- Sits between a welding robot's tool face and the plate of its torch holder.
- Datum: centre of the tool face.
- Tool face: 50 mm rim, 25 H7 recess 5 deep, four M6 threads on a 40 circle. A 6 mm dowel stands out on the same circle, 45° from two of the threads.
- Holder plate: its back lies 12 mm in front of the tool face, and its round end is 54 across. The same four screws and the dowel pass on into it.
- Load: up to 8.9 N m of tilt. Its mass counts against a payload of 3 kg.
- Spatter and heat from the arc.
- One per robot, 1,500 a year.

A solid disc does this job, turned from bar and then drilled. In 6061 it weighs about 75 g, where steel would take over 200 g of the payload.

The disc is 12 mm thick, as the plate's position asks, and 54 mm across to match the plate's round end. It therefore supports the plate over its full face, outside the screws.

A spigot of 24.96 mm centres it in the tool face's recess. It is 4 mm long in a recess of 5 mm, so it can't bottom and hold the faces apart.

Four 6.6 mm holes pass the M6 screws. A 6.1 mm hole passes the dowel, which clocks the spacer about its spigot. The plate has the same holes but nothing that centres it, so the play round its screws still lets it turn about the dowel by half a degree each way. The torch's neck bends back, though, so that the tip of its wire lies only 3 mm from the dowel's line. The turn moves the tip by 0.03 mm and the play round the dowel by another 0.05 mm, so it needn't be taught anew when the holder has been off. The screws clamp the whole stack, so the spacer needs no fixing of its own.

The part in FreeCAD (millimetres):

```python
"""Torch spacer."""

import math
import FreeCAD as App
import Part
from FreeCAD import Vector

CLEAR = {2.5: 2.9, 3: 3.4, 4: 4.5, 5: 5.5, 6: 6.6, 8: 9, 10: 11, 12: 13.5, 16: 18}


def polar(radius, degrees, about=(0, 0)):
    return about[0] + radius * math.cos(math.radians(degrees)), about[1] + radius * math.sin(math.radians(degrees))


def bolt_circle(d, count, start=0):
    return [polar(d / 2, start + 360 * k / count) for k in range(count)]


def turned(d, start, end, edge, chamfered):
    """A disc along z from start to end, with chamfered edges at the given heights."""
    disc = Part.makeCylinder(d / 2, end - start, Vector(0, 0, start))
    rims = [e for e in disc.Edges if isinstance(e.Curve, Part.Circle)
            and any(abs(e.CenterOfMass.z - z) < 1e-6 for z in chamfered)]
    return disc.makeChamfer(edge, rims)


def drills(spots, d, top, depth, over=0.5):
    """Through holes, drilled down from top."""
    return [Part.makeCylinder(d / 2, depth + 0.2 + over, Vector(x, y, top - depth - 0.2)) for x, y in spots]


PLAY = 0.04
TOOL_RECESS, TOOL_SPOTS, TOOL_DOWEL = (25, 5), bolt_circle(40, 4, 45), [(0, 20)]
START, END = -4, 12
EDGE = 0.6

spigot = turned(TOOL_RECESS[0] - PLAY, START, 0, EDGE, [START])
flange = turned(54, 0, END, EDGE, [0, END])
torch_spacer = flange.fuse(spigot).removeSplitter()

spacer_cuts = drills(TOOL_SPOTS, CLEAR[6], END, END) + drills(TOOL_DOWEL, 6.1, END, END)

result = torch_spacer.cut(spacer_cuts)
Part.show(result)
```
